Inside a robot's elbow, a small motor drives the forearm's roll reducer by a toothed belt, and this plate carries the motor. Take the motor's axis as datum, with y up. The motor weighs 1.35 kg, gives up to 1.9 N m, and has a 60 mm square flange, a 50 mm pilot and four holes for M5 on a 70 mm circle at 45°. The reducer's axis is at (0, 53.3), and the belt must be tensioned by moving the motor along y. The housing offers four M5 threads on ledges at (±42, 25.3) and (±42, 41.3). The wrist's leads, a bundle 15 mm across, pass along the reducer's axis and need a clamp there, whose foot takes an M4 screw 22 mm to one side. An earth lug with an M5 screw is also wanted. 300 a year; dry and enclosed.

The belt pulls with up to 1.92 N m / 14.3 mm = 134 N on a 30-tooth, 3 mm pulley, so strength is easy and the threads decide. A 5 mm plate gives M5 screws one diameter of thread, which is enough in S355 steel. I cut it by laser, tap it and zinc-plate it.

The lower part is 64 mm wide and holds the motor, centred in a 50.2 mm hole. Two ears rise from it to reach the ledges, and the 30 mm gap between them lets the leads through. The ears reach about 7 mm past the reducer's axis, so they carry the clamp's M4 thread at (22, 53.3) and the earth's M5 thread at (−22, 53.3).

Four slots, 5.5 × 9.5 mm, let the plate slide 2 mm either way along y. Hardened washers, 10 mm across, bridge them, so the screw heads don't dig into the slots' edges.

CAD program (OpenSCAD, mm):

```openscad
// Roll motor plate. Two ears reach up past the wrist's leads to the ledges in the elbow; they carry the leads' clamp and an earth lug.

$fn = 96;

ELBOW_OFFSET = 158;
CLEARANCE = 5.5;  // M5

// AC servo motor, 60 flange
MOTOR_SQUARE = 60;
MOTOR_PILOT = 50;
MOTOR_PCD = 70;
MOTOR_SCREW = 5;

J4_PLATE_SCREWS = [[42, 130], [42, 146]];
PLATE_T = 5;
SLIDE = 2;  // the motor plates slide to tension the belts; their screws bear on washers over the slots
BELT_PITCH = 3;
J4_BELT = [48, 30, 75];
LEAD_CLAMP_REACH = 22;
LEAD_CLAMP_SCREW = 4;
EARTH_SCREW = 5;
eps = 0.1;

function unit(v) = v / norm(v);

// Corners (u, v, radius), counterclockwise, as a list of points with the arcs drawn in.
function rounded_path(points) = [
    for (k = [0 : len(points) - 1])
        let (
            n = len(points),
            p = [points[k][0], points[k][1]],
            r = points[k][2],
            before = points[(k + n - 1) % n],
            after = points[(k + 1) % n],
            a = unit([before[0], before[1]] - p),
            b = unit([after[0], after[1]] - p),
            half = acos(a * b) / 2,
            centre = p + unit(a + b) * r / sin(half),
            first = p + a * r / tan(half) - centre,
            start = atan2(first[1], first[0]),
            sweep = sign(cross(b, a)) * (180 - 2 * half),
            steps = ceil($fn * abs(sweep) / 360)
        )
        for (i = [0 : steps])
            centre + r * [cos(start + sweep * i / steps), sin(start + sweep * i / steps)]
];

// The distance between the pulleys at which the belt is taut.
function belt_span(teeth) =
    let (
        big = teeth[0] * BELT_PITCH,
        small = teeth[1] * BELT_PITCH,
        loop = teeth[2] * BELT_PITCH,
        free = (loop - (big + small) / 2) / 4
    )
    free + sqrt(pow(free, 2) - pow((big - small) / PI, 2) / 8);

J4_MOTOR_Z = ELBOW_OFFSET - belt_span(J4_BELT);

half = MOTOR_SQUARE / 2 + 2;
x = J4_PLATE_SCREWS[0][0];
low = round(J4_PLATE_SCREWS[0][1] - J4_MOTOR_Z) - 10;
high = round(J4_PLATE_SCREWS[1][1] - J4_MOTOR_Z) + 9;
top = round(ELBOW_OFFSET - J4_MOTOR_Z) + 7;
reach = LEAD_CLAMP_REACH;
flank = [
    [half, -half, 6],
    [half, low - 6, 4],
    [x + 8, low, 4],
    [x + 8, high, 4],
    [reach + 6, top, 4],
    [reach - 7, top, 4],
    [reach - 7, half + 1, 4]
];
outline = concat(
    flank,
    [for (k = [len(flank) - 1 : -1 : 0]) [-flank[k][0], flank[k][1], flank[k][2]]]
);

module hole(d) {
    translate([0, 0, -eps])
        cylinder(d = d, h = PLATE_T + 2 * eps);
}

module slot(d, slide) {
    hull()
        for (v = [-slide, slide])
            translate([0, v, 0])
                hole(d);
}

difference() {
    linear_extrude(height = PLATE_T)
        polygon(rounded_path(outline));

    // motor's pilot
    hole(MOTOR_PILOT + 0.2);

    // slots for the plate's screws
    for (at = J4_PLATE_SCREWS, a = [-1, 1])
        translate([a * at[0], at[1] - J4_MOTOR_Z, 0])
            slot(CLEARANCE, SLIDE);

    // tapped holes for the motor
    for (k = [0 : 3])
        rotate([0, 0, 45 + 90 * k])
            translate([MOTOR_PCD / 2, 0, 0])
                hole(MOTOR_SCREW);

    // tapped holes for the leads' clamp and the earth lug
    translate([reach, ELBOW_OFFSET - J4_MOTOR_Z, 0])
        hole(LEAD_CLAMP_SCREW);
    translate([-reach, ELBOW_OFFSET - J4_MOTOR_Z, 0])
        hole(EARTH_SCREW);
}
```
